- Passes the drive to the output wheel of a model-car servo, so it carries the train's heaviest tooth load.
- Datum: its lower end, z up, in mm.
- Axis: fixed steel pin, Ø1.5. Below, it runs on a turning collar, Ø2.75, at z=0. Above, a fixed socket, Ø3.4 and widening upward, comes down to z=6.55; float 0.25.
- Driver, 9.25 away: 9 teeth, module 0.45, shifted 0.2, tips Ø5.15, z=3.5 to 7.8. Ratio 32:9, backlash 0.04.
- Output wheel, 11.0 away on the other side: 27 teeth, module 0.6, tips Ø17.3, z=0 to 4.7. Ratio 3:1. Above it stand a collar, Ø6.7 at its foot and Ø6.6 at its top, and a stop lug, 7.3 out and up to z=6.6. The lug points away from this gear at mid-travel and turns 97° to each side.
- Ceiling at z=8.6. Over the large wheel's edge, a bearing seat and screw pads hang down to z=8.3.
- Stall: 84 N on the small teeth, 35 N on the large. A third lasts.
- Grease, damp air. 50,000 a year.

With 84 N on one small tooth, the material comes first. Root stress is estimated at about 61 MPa, and half as much again in the notch. PA6-GF30 bears that when damp and acetal doesn't.

The small toothing has nine teeth of module 0.6, 5.1 mm long, so it covers the output wheel's whole face. The large wheel sits on top, 2.7 mm thick and 14.9 mm across. It passes 0.4 mm above the output wheel and 0.2 mm beside its collar, so there is no room for a bigger one.

The fixed socket reaches down into a pocket in the wheel's top, 5.2 mm across at the mouth and 1.5 mm deep. This gives the pin a deeper hold without making the train taller, and still leaves a 1.2 mm web. The bore is 6.3 mm long with 0.04 mm of play. The gear is moulded in one piece through three gates round the hub. Their flows meet in three weld lines, which run into the small teeth and are weaker than the rest. So each gate must stand over a gap of the small toothing: the lines then fall in the middle of three teeth, where the pull at the root runs along them and not across. The lines run on into the large teeth, which are loaded about as hard for their size: 35 / (2.7 × 0.45) = 29 N/mm², against 84 / (4.7 × 0.6) = 30 on the small ones. There, 32 teeth don't divide by three, so one line always falls in or near a gap, with the pull across it. That remains a weak spot: gears from the first shots must be stalled both ways with that gap in mesh before the mould is passed.

The model, in FreeCAD:

```python
"""Third gear."""

import math
import FreeCAD as App
import Part
from FreeCAD import Vector

EDGE_R = 0.3
LEAD_IN = 0.3
PRESSURE_ANGLE = 20
PIN_CENTRES = 9.25
BACKLASH_3 = 0.04


def involute(angle):
    return math.tan(angle) - angle


def wheel(pinion, teeth, centres, backlash, tip_d, root_d):
    """The toothing that runs with a pinion at that centre distance; its shift leaves the backlash."""
    module, pinion_teeth, pinion_shift = pinion[:3]
    alpha, mean_teeth = math.radians(PRESSURE_ANGLE), (pinion_teeth + teeth) / 2
    working = math.acos(module * mean_teeth * math.cos(alpha) / centres)
    shifts = mean_teeth * (involute(working) - involute(alpha) - backlash / 2 / centres) / math.tan(alpha)
    return module, teeth, shifts - pinion_shift, tip_d, root_d


PINION_2 = (0.45, 9, 0.2, 5.15, 3.25)
PINION_3 = (0.6, 9, 0.3, 7.0, 4.35)
WHEEL_3 = wheel(PINION_2, 32, PIN_CENTRES, BACKLASH_3, 14.9, 13.05)
GEAR_3_Z, WHEEL_3_FACE, GEAR_3_HUB_Z = 27.7, 2.7, 34.0
GEAR_TOP = 35.5
PIN_D = 1.5
PIN_PLAY = 0.04
GEAR_3_POCKET_R = 2.6  # the fixed socket reaches down into it


def polar(r, angle):
    return Vector(r * math.cos(angle), r * math.sin(angle), 0)


def toothing(module, teeth, shift, tip_d, root_d, gap_first=False):
    """Involute spur teeth with fully rounded roots. A tooth lies on +X, or a gap if gap_first."""
    alpha, step = math.radians(PRESSURE_ANGLE), 2 * math.pi / teeth
    base_r = module * teeth / 2 * math.cos(alpha)
    tip_r, root_r = tip_d / 2, root_d / 2

    def half(r):
        """Half the tooth's angle at that radius."""
        at_pitch = (math.pi / 2 + 2 * shift * math.tan(alpha)) / teeth
        return at_pitch + involute(alpha) - involute(math.acos(min(base_r / r, 1)))

    round_r = 0
    for _ in range(20):  # the root's round grows until it touches both flanks
        round_r = min(root_r + round_r, base_r) * (step / 2 - half(root_r + round_r))
    roll = math.sqrt(max((root_r + round_r) ** 2 - base_r ** 2, 0)) - round_r
    foot_r = math.hypot(base_r, roll) if roll > 0 else min(math.sqrt(root_r * (root_r + 2 * round_r)), base_r)
    start_r = max(base_r, foot_r)

    radii = [start_r + (tip_r - start_r) * (k / 4) ** 1.5 for k in range(5)]
    edges = []
    for k in range(teeth):
        mid = step * (k + gap_first / 2)
        for side in (-1, 1):
            flank = Part.BSplineCurve()
            flank.interpolate([polar(r, mid + side * half(r)) for r in radii])
            edges.append(flank.toShape())
            if foot_r < base_r:
                edges.append(Part.makeLine(*(polar(r, mid + side * half(r)) for r in (foot_r, base_r))))
        edges.append(Part.Arc(*(polar(tip_r, mid + side * half(tip_r)) for side in (-1, 0, 1))).toShape())
        edges.append(Part.Arc(polar(foot_r, mid + half(foot_r)), polar(root_r, mid + step / 2),
                              polar(foot_r, mid + step - half(foot_r))).toShape())
    return Part.Face(Part.Wire(Part.sortEdges(edges)[0]))


def pin_bore(length):
    """The running bore of a double gear, from z = 0 up, with a lead-in at its lower end."""
    r = (PIN_D + PIN_PLAY) / 2
    lead_in = Part.makeCone(r + 0.15, r, LEAD_IN)
    return lead_in.fuse(Part.makeCylinder(r, length - LEAD_IN, Vector(0, 0, LEAD_IN)))


hub, top = GEAR_3_HUB_Z - GEAR_3_Z, GEAR_TOP - GEAR_3_Z
gear = toothing(*PINION_3).extrude(Vector(0, 0, top - WHEEL_3_FACE))
wheel_3 = toothing(*WHEEL_3, gap_first=True).extrude(Vector(0, 0, WHEEL_3_FACE))
wheel_3.translate(Vector(0, 0, top - WHEEL_3_FACE))
gear = gear.fuse(wheel_3).removeSplitter()

floor_r = GEAR_3_POCKET_R - (top - hub) * math.tan(math.radians(10))
pocket = Part.makeCone(floor_r, GEAR_3_POCKET_R, top - hub, Vector(0, 0, hub))
pocket = pocket.makeFillet(EDGE_R, [e for e in pocket.Edges if e.BoundBox.ZMax < hub + 0.01])
gear = gear.cut(pocket)
gear = gear.cut(pin_bore(hub))

result = gear
Part.show(result)
```
